- Lower jaw of a toy gecko, opened by hand through 19 degrees. Other pieces hold it at any angle, so it must swing freely.
- Datum: x toward the tail, z up, y across.
- Pivot: two round hubs, 4.4 mm across, along y at x −53, z 51.2. Fixed collars, 5.8 mm across, end at y ±10.9; the hubs run outward from there.
- Grip discs, 12 mm across, sit on the hubs further out; keep clear.
- Upper head: its wavy lip lies between z 47 and 51 and is to be met closely when shut. The head is 38 mm wide at x −60.
- Neck: its inside is 29 mm wide at x −49, and the jaw's throat passes into it. Two fixed ribs with front edges at x −45.6, y ±2.7, are the open stop.
- Inside: a tongue guide stands at z 43 on two 2.4 mm pegs, 3.5 long, at x −60.5, y ±3.
- 60,000 a year.

The jaw is a shell like a boat, injection moulded in ABS with a 1.3 mm wall. The rim follows the upper lip with a 0.15 mm gap.

Two ears rise inside the cheeks, about 1.4 mm thick, with 4.6 mm holes that turn on the hubs with 0.2 mm of play. They stand just outside the fixed collars, so each collar blocks one way and the jaw stays central. Only these two holes need side pins in the mould.

Behind the chin, the throat steps in by 0.3 mm, which leaves its wall 1 mm thick, and narrows, so it passes into the neck without rubbing. Its rear edge is cut at a slant that brings it onto the neck's ribs at 19 degrees.

Two bosses with 2.4 mm holes carry the tongue guide at z 43. The holes are 5.5 mm deep, so the pegs never bottom. Two small fangs near the snout are decoration. Each ends in a ball of 0.6 mm radius, because a child's finger can reach them in the open mouth. The ball goes 0.6 − √(0.6² − 0.51²) = 0.28 mm deep into the 1.02 mm slot of the sharp-point tester, where 0.5 mm is enough to fail; a flat tip 0.6 mm across would go that deep.

The part in build123d (millimetres):

```python
"""Jaw. It swings freely on the hubs of the grip discs; its throat slides into the neck."""

import math
from bisect import bisect
from functools import cache
from itertools import accumulate
from build123d import *

def polar(length, angle, start=(0, 0)):
    return start[0] + length * math.cos(math.radians(angle)), start[1] + length * math.sin(math.radians(angle))


def heading(a, b):
    return math.degrees(math.atan2(b[1] - a[1], b[0] - a[0]))


WALL = 1.3
DRAFT, FINE = 0.7, 0.55  # degrees; FINE on posts, pegs and their holes
PLAY = 0.2
JAW = [(-48.5, 13.6, 51, 31.6, 2.2), (-52, 13.9, 51, 33, 2.2), (-55, 14.4, 51.4, 34.8, 2.2), (-57.5, 16.4, 51.5, 35.4, 2.3), (-60, 18.2, 51.5, 35.2, 2.3), (-63, 18.5, 51.5, 36.5, 2.3), (-67, 17.2, 51.5, 38.1, 2.3),
       (-72, 15, 51.3, 39.9, 2.4), (-77, 12.7, 50.6, 41.1, 2.5), (-81, 10.6, 50.2, 41.7, 2.6), (-85, 8.1, 50.4, 42.4, 2.7)]
JAW_NOSE = 4.9
COLLAR = [(-24, 48.6), (-27.2, 45.4), (-29.4, 43), (-30.7, 39.6), (-31, 37.7)]
LIP = [COLLAR[-1], (-35, 38.6), (-42, 42.5), (-47, 46.6), (-53, 49.3), (-58, 49.9), (-62, 49.3), (-69, 50.2), (-75, 49), (-81.5, 47.5), (-87, 48.2), (-90.5, 49.4), (-94, 50.8)]
HEAD_PEG_D = 2.4
PIVOT = (-53, 51.2)
EAR_Y = 11
EAR_T = 1.4
THROAT, THROAT_STEP = [(-55, 54), (-60.2, 30)], 0.3  # the seam between chin and throat
GRIP_D = 12
GRIP_HUB = 4.4
GUIDE_SEAT = 43
GUIDE_X = -60.5
GUIDE_PEG_Y = 3
LEAN = math.tan(math.radians(DRAFT))


def side(place, depth):
    """The point at that depth on the left side."""
    return Vector(place[0], -depth, place[1])


def peg(root, tip, d, draft=DRAFT):
    """A round boss, peg or core pin, d across at its tip and wider toward its root."""
    run = Vector(tip) - Vector(root)
    at = Plane(Vector(root), z_dir=run)
    return Solid.make_cone(d / 2 + run.length * math.tan(math.radians(draft)), d / 2, run.length, at) if draft else Solid.make_cylinder(d / 2, run.length, at)


def post(root, tip, d):
    """A finely tapered post, or its hole, d across at its root."""
    return peg(root, tip, d - 2 * (Vector(tip) - Vector(root)).length * math.tan(math.radians(FINE)), FINE)


def grown(points, by):
    """A polygon with every side moved outward."""
    way = math.copysign(1, sum(a[0] * b[1] - b[0] * a[1] for a, b in zip(points, points[1:] + points[:1])))
    out = []
    for a, b, c in zip(points[-1:] + points[:-1], points, points[1:] + points[:1]):
        p, q = polar(1, heading(a, b) - 90 * way), polar(1, heading(b, c) - 90 * way)
        reach = by / (1 + p[0] * q[0] + p[1] * q[1])
        out.append((b[0] + reach * (p[0] + q[0]), b[1] + reach * (p[1] + q[1])))
    return out


def outline(points, plane, corner=0):
    wire = Wire.make_polygon([(*p, 0) for p in points])
    return plane * (Face(wire).fillet_2d(corner, wire.vertices()).outer_wire() if corner else wire)


def slab(points, plane, start, end, draft=0, corner=0):
    """A polygon drawn at start along the plane's normal and pulled to end; it narrows by the draft on its way."""
    if not draft:
        return Solid.extrude(Face(outline(points, plane.offset(start), corner)), plane.z_dir * (end - start))
    near, far = ([plane.from_local_coords((*p, z)) for p in grown(points, -abs(z - start) * math.tan(math.radians(draft)))] for z in (start, end))
    sides = [[near[k - 1], near[k], far[k], far[k - 1]] for k in range(len(points))]
    return Solid(Shell([Face(Wire.make_polygon(corners)) for corners in (near, far, *sides)]))


def oblong(u0, u1, v0, v1):
    return [(u0, v0), (u1, v0), (u1, v1), (u0, v1)]


def blend(rows, places, at):
    """The row at a place between the given ones, on curves that never overshoot them."""
    steps = [b - a for a, b in zip(places, places[1:])]
    rates = [[(v - u) / h for u, v in zip(a, b)] for a, b, h in zip(rows, rows[1:], steps)]
    slopes = [rates[0], *([2 * p * q / (p + q) if p * q > 0 else 0 for p, q in zip(a, b)] for a, b in zip(rates, rates[1:])), rates[-1]]
    k = min(max(bisect(places, at) - 1, 0), len(steps) - 1)
    t, h = (at - places[k]) / steps[k], steps[k]
    return [(1 + 2 * t) * (1 - t) ** 2 * a + t * (1 - t) ** 2 * h * p + t * t * (3 - 2 * t) * b + t * t * (t - 1) * h * q for a, b, p, q in zip(rows[k], rows[k + 1], slopes[k], slopes[k + 1])]


def even(rows, count):
    """Rows at even steps along the surface."""
    places = [0, *accumulate(math.hypot(b[0] - a[0], max(abs(v - u) for u, v in zip(a[1:4], b[1:4]))) for a, b in zip(rows, rows[1:]))]
    return [blend(rows, places, places[-1] * k / (count - 1)) for k in range(count)]


def arch(x, half, base, crest, fullness):
    """A section of head, neck or jaw: a full arch over its base line, leaning in for draft."""
    high = crest - base
    lean = min(0.03 * abs(high), 0.6 * half)
    turns = [k * math.pi / 400 for k in range(401)]
    rise = [math.sin(t) ** (2 / fullness) if 0 < k < 400 else 0 for k, t in enumerate(turns)]
    fine = [Vector(x, (half - lean * r) * math.copysign(abs(math.cos(t)) ** (2 / fullness), math.cos(t)), base + high * r) for t, r in zip(turns, rise)]
    run = [0, *accumulate((b - a).length for a, b in zip(fine, fine[1:]))]
    spots = [(bisect(run, s := run[-1] * k / 12) - 1, s) for k in range(1, 12)]
    points = [fine[0], *(fine[i] + (fine[i + 1] - fine[i]) * ((s - run[i]) / (run[i + 1] - run[i])) for i, s in spots), fine[-1]]
    ways = [Vector(0, -lean, way * high).normalized() * (run[-1] / 12) for way in (1, -1)]
    return Wire([Edge.make_spline(points, ways, parameters=list(range(13)), scale=False), Edge.make_line(fine[-1], fine[0])])


def hull(rows, wall, nose=0, count=26):
    """Head, neck or jaw as a solid, wall inside its skin. The room inside runs past the base line and past open ends."""
    up, past, inner = math.copysign(1, rows[0][3] - rows[0][2]), 0.4 * max(wall, 0), []
    for k, (x, half, base, crest, fullness) in enumerate(rows):
        a, b = rows[max(k - 1, 0)], rows[min(k + 1, len(rows) - 1)]
        across, high = (wall * math.hypot(1, (b[i] - a[i]) / (b[0] - a[0])) for i in (1, 3))
        x += past * ((k == 0) - (k == len(rows) - 1 and not nose))
        inner.append((x, half - across, base - up * past, crest - up * high, fullness))
    if nose:
        x, half, base, crest, fullness = inner[-1]
        for f in (0.8, 0.7, 0.6, 0.5, 0.4, 0.3, 0.2, 0.1):
            out = (math.sqrt(1 - f * f) - math.sqrt(0.19)) / (1 - math.sqrt(0.19))
            inner.append((x - (nose - wall) * out, half * f / 0.9, base, base + (crest - base) * f / 0.9, fullness))
    return Solid.make_loft([arch(*r) for r in even(inner, count)])


@cache
def jaw_hull(wall):
    return hull(JAW, wall, JAW_NOSE)


def under_lip(lift=0):
    """All that lies under the rim of the upper head."""
    collar, lip = ([Vector(x, -40, z + lift) for x, z in run] for run in (COLLAR, LIP))
    corners = [lip[-1], Vector(-140, -40, lip[-1].Z), Vector(-140, -40, -20), Vector(20, -40, -20), Vector(20, -40, collar[0].Z), collar[0]]
    rim = Wire([Edge.make_spline(collar), Edge.make_spline(lip), *(Edge.make_line(a, b) for a, b in zip(corners, corners[1:]))])
    return Solid.extrude(Face(rim), (0, 80, 0))


def grip_notch(open_below=False, start=EAR_Y + EAR_T + 0.1):
    """Room for both grip discs."""
    r, notches = GRIP_D / 2 + 0.2, []
    for way in (1, -1):
        notch = peg(side(PIVOT, way * start), side(PIVOT, way * 25), 2 * r, 0)
        notches.append(notch + slab(oblong(PIVOT[0] - r, PIVOT[0] + r, 40, PIVOT[1]), Plane.XZ, way * start, way * 25) if open_below else notch)
    return notches


JAW_BACK = [(-48.8, 56), (-49, 46), (-52, 30), (-40, 30), (-40, 56)]


def ear(way):
    """The tapered blade from which an ear of the jaw is cut."""
    middle, half = way * (EAR_Y + EAR_T / 2), EAR_T / 2 + 14 * LEAN
    return slab(oblong(PIVOT[0] - 3.9, PIVOT[0] + 3.9, middle - half, middle + half), Plane.XY, PIVOT[1] - 16, PIVOT[1] + 4, DRAFT)


x, z = PIVOT
with BuildPart() as jaw:
    add(jaw_hull(0))
    add(slab([*THROAT, *JAW_BACK[-2:]], Plane.XZ, -20, 20), mode=Mode.SUBTRACT)
    add(jaw_hull(THROAT_STEP))
    add(jaw_hull(WALL), mode=Mode.SUBTRACT)
    add(under_lip(-0.15), mode=Mode.INTERSECT)
    add(grip_notch(start=EAR_Y - 1), mode=Mode.SUBTRACT)
    with BuildPart(mode=Mode.PRIVATE) as inside:
        for way in (1, -1):
            add(peg((GUIDE_X, way * GUIDE_PEG_Y, 35), (GUIDE_X, way * GUIDE_PEG_Y, GUIDE_SEAT), HEAD_PEG_D + 1.9))
            add(ear(way))
            add(peg((-81.5, way * 8.2, 43), (-81.5, way * 7.9, 47), 2, 8))
    add(inside.part & jaw_hull(WALL / 2))
    for way in (1, -1):
        add(ear(way) & (peg(side(PIVOT, -20), side(PIVOT, 20), 7.4, 0) + slab(oblong(x - 5, x + 5, 47, z), Plane.XZ, -20, 20)))
        root, tip = Vector(-81.5, way * 7.9, 46.8), Vector(-81.5, way * 7.74, 49.2)
        add([peg(root, tip, 1.2, 6), Solid.make_sphere(0.6, Plane(tip, z_dir=tip - root))])  # fang; its ball end is too blunt for the sharp-point tester's slot
        add(post((GUIDE_X, way * GUIDE_PEG_Y, GUIDE_SEAT), (GUIDE_X, way * GUIDE_PEG_Y, GUIDE_SEAT - 5.5), HEAD_PEG_D), mode=Mode.SUBTRACT)
    add(peg(side(PIVOT, -20), side(PIVOT, 20), GRIP_HUB + PLAY, 0), mode=Mode.SUBTRACT)
    add(slab(JAW_BACK, Plane.XZ, -20, 20), mode=Mode.SUBTRACT)

result = jaw.part
```
